Please design the sleeve that a truck's fork enters when our palletizing robot is moved. Each robot has four, two in line per fork, and we build 400 robots a year: 1,600 sleeves.

Forks are 200 mm wide and 70 mm thick. The sleeve is welded into the crook of a steel bracket plate 20 mm thick, which stands across the fork's direction. Measured outward from the crook's upright edge, the ledge under the sleeve is 233 mm long. A lifting eye, also of 20 mm plate, is welded on top and covers 127 to 239 mm from the same edge.

The robot weighs 1,245 kg. If it rocks on two sleeves, the fork pushes up under the roof of each with 6.1 kN. Drivers will hit the mouth now and then. The sleeves travel on open lorries.

A closed rectangular section guides the fork on all sides and can be bought ready-made, so I saw it from S355 hollow section, which welds well to the bracket.

The section is 250 × 150 × 8 mm. That leaves 234 × 134 mm inside, so a 200 × 70 mm fork has 34 mm to spare sideways and 64 mm in height for a driver's aim. The 250 mm width also carries the lifting eye, whose foot ends at 239 mm.

Stock sets the height: hollow section 250 mm wide is stocked 100 or 150 mm high, not 125 mm. A height of 125 mm would give the fork enough room, with 39 mm to spare, but can't be sawn from stock, and 100 mm would leave only 14 mm. At 150 mm the lifting eye stands 25 mm higher than it would at 125 mm, and the roof's span and wall are the same.

The roof decides the wall. Taken as hinged at its sides, a 120 mm length with 6.1 kN spread over the fork's 200 mm sees 6,100 × (234 / 4 − 200 / 8) / 1,280 = 160 MPa, with room left for knocks. The length of 120 mm gives the 20 mm bracket plate 50 mm of sleeve on each side. Tumbling takes the saw burr off the mouth, and paint follows after welding.

CAD program (build123d, mm):

```python
"""Pocket tube: the sleeve, centred on its section, from one sawn end at z = 0.

X runs outward, Y up and Z along the fork. The crook's upright edge lies at x = -125.
"""

from build123d import *

POCKET_TUBE = (250, 150)  # a stocked hollow section; 250 x 125 is not
POCKET_WALL = 8
POCKET_CORNER = 16
POCKET_LONG = 120

with BuildPart() as tube:
    with BuildSketch():
        RectangleRounded(*POCKET_TUBE, POCKET_CORNER)
        offset(amount=-POCKET_WALL, mode=Mode.SUBTRACT)
    extrude(amount=POCKET_LONG)

result = tube.part
```
